This part is the upper surface of a drone's tapered outer wing panel, whose NACA 4415 section has a chord of 360 mm at the root and would reach 240 mm at 1,005 mm out. Distances are from the root: a separate wing tip begins at 945 mm, ribs stand at 125 mm and every 117 mm after that, a 20 mm wide carbon spar cap is glued under the skin near 30% of the chord, and an aileron runs from 247 to 941 mm, hinged at 75% of the chord, with a round nose of 13.6 mm radius at its inner end and 10.3 mm at its outer end, turning 20° each way. The skin carries up to about 1.2 kPa of lift, meets a lower skin at the leading edge, and 40 are needed a year.

The whole surface is one shallow curve, 944 mm long, and the ribs support it every 117 mm. It is vacuum-formed in one piece from 0.635 mm polycarbonate, about 0.48 mm after forming. There is then no seam across the skin between root and tip, and the cap is glued to one unbroken surface.

A router trims the aileron's bay after forming. The bay's edge runs 5 mm ahead of the hinge line and parallel to it. The skin therefore overhangs the aileron's round nose by 8.6 mm at the inner end and 5.3 mm at the outer, and covers the gap as the aileron turns.

The bay's inner corner has a round relief of 3.3 mm radius, because a sharp corner in thin polycarbonate would start a crack. Inboard of the aileron the rear edge is trimmed to the wing's taper.

The model, in FreeCAD:

```python
"""Left outer top skin."""

import math
import FreeCAD as App
import Part
from FreeCAD import Vector

BOND, BUTT = 0.1, 0.08  # glue line; what each half of a shell stands off its parting
SEAM = 0.4  # gap round a cover that comes off
WING_FOIL = (0.15, 0.04)  # thickness and camber
FOIL_POLES = ((0, 0, 0, 1, 0), (0, 0.25, 0, 1, 1.4), (1 / 15, 0.44, 0.12, -0.7, 0.9), (0.2, 0.66, 1.5, 0, 1), (0.4, 0.54, 1.12, 0, 1),
              (2 / 3, 0.4, 1.12, 0, 1), (1, 0, 0, 0, 1))
SPAR_AT, EDGE, SKIN = 0.3, 2, 0.48  # share of the chord ahead of the spar; trailing edge; formed skin
SPAN = 3000
CHORD = 360
TIP_CHORD = 240
BREAK_X = 495
PANEL, TIP = SPAN / 2 - BREAK_X, 60
AILERON_AT, AILERON_X = 0.75, 247
AILERON_LENGTH, AILERON_LIP = 694, 5
END_GAP = 1.5
ROUTED = 3.2
FAR = 1200  # beyond any piece
AFT = Vector(0, 1, 0)
UP = Vector(0, 0, 1)


def foil_poles(foil, chord, side, wall=0):
    """Poles of the upper (side 1) or lower surface, a wall's thickness inside."""
    thick, camber = foil
    return [Vector(0, (s - SPAR_AT) * chord + aft * wall, chord * (side * t * thick + c * camber) + side * (s * EDGE / 2 - inward * wall))
            for s, t, c, aft, inward in FOIL_POLES]


def bezier(poles):
    curve = Part.BezierCurve()
    curve.setPoles(poles)
    return curve


def foil_z(foil, chord, y, side):
    return bezier(foil_poles(foil, chord, side)).value(math.sqrt(y / chord + SPAR_AT)).z


def panel_chord(x):
    return CHORD + (TIP_CHORD - CHORD) * x / PANEL


def skin_section(foil, x, chord, side):
    outer, inner = ([p + Vector(x, 0, 0 if k else side * BUTT) for k, p in enumerate(foil_poles(foil, chord, side, wall))] for wall in (0, SKIN))
    inner[-1] = Vector(x, outer[-1].y, inner[-1].z)
    return Part.Wire([bezier(outer).toShape(), Part.LineSegment(outer[-1], inner[-1]).toShape(),
                      bezier(inner[::-1]).toShape(), Part.LineSegment(inner[0], outer[0]).toShape()])


def hinge_point(x):
    chord = panel_chord(x)
    y = (AILERON_AT - SPAR_AT) * chord
    return Vector(x, y, sum(foil_z(WING_FOIL, chord, y, side) for side in (1, -1)) / 2)


HINGE_WAY = hinge_point(PANEL) - hinge_point(0)
AILERON_HINGE = App.Placement(hinge_point(AILERON_X), App.Rotation(HINGE_WAY, AFT, HINGE_WAY.cross(AFT), "ZXY"))
SKIN_ROOT, SKIN_END = 0.9, PANEL - TIP - 2 * BOND


def outer_skin_cutouts():
    """The aileron's bay and the slanted trailing edge."""
    def corner(x, y):
        p = AILERON_HINGE.multVec(Vector(x, y, 0))
        return Vector(p.x, p.y, -FAR)

    def edge(x):
        return Vector(x, (1 - SPAR_AT) * panel_chord(x) - SEAM, -FAR)

    root, out = corner(-END_GAP, -AILERON_LIP), corner(AILERON_LENGTH + 30, -AILERON_LIP)
    points = [edge(-20), edge(root.x), root, out, Vector(out.x, CHORD, -FAR), Vector(-20, CHORD, -FAR)]
    bay = Part.Face(Part.makePolygon(points + points[:1])).extrude(UP * (2 * FAR))
    relief = Part.makeCylinder(ROUTED + 0.1, 2 * FAR, root + Vector(2, 2, 0))
    return bay, relief


def make_outer_skin(side):
    skin = Part.makeLoft([skin_section(WING_FOIL, x, panel_chord(x), side) for x in (SKIN_ROOT, SKIN_END)], True, True)
    for cutout in outer_skin_cutouts():
        skin = skin.cut(cutout)
    return skin


result = make_outer_skin(1)
Part.show(result)
```
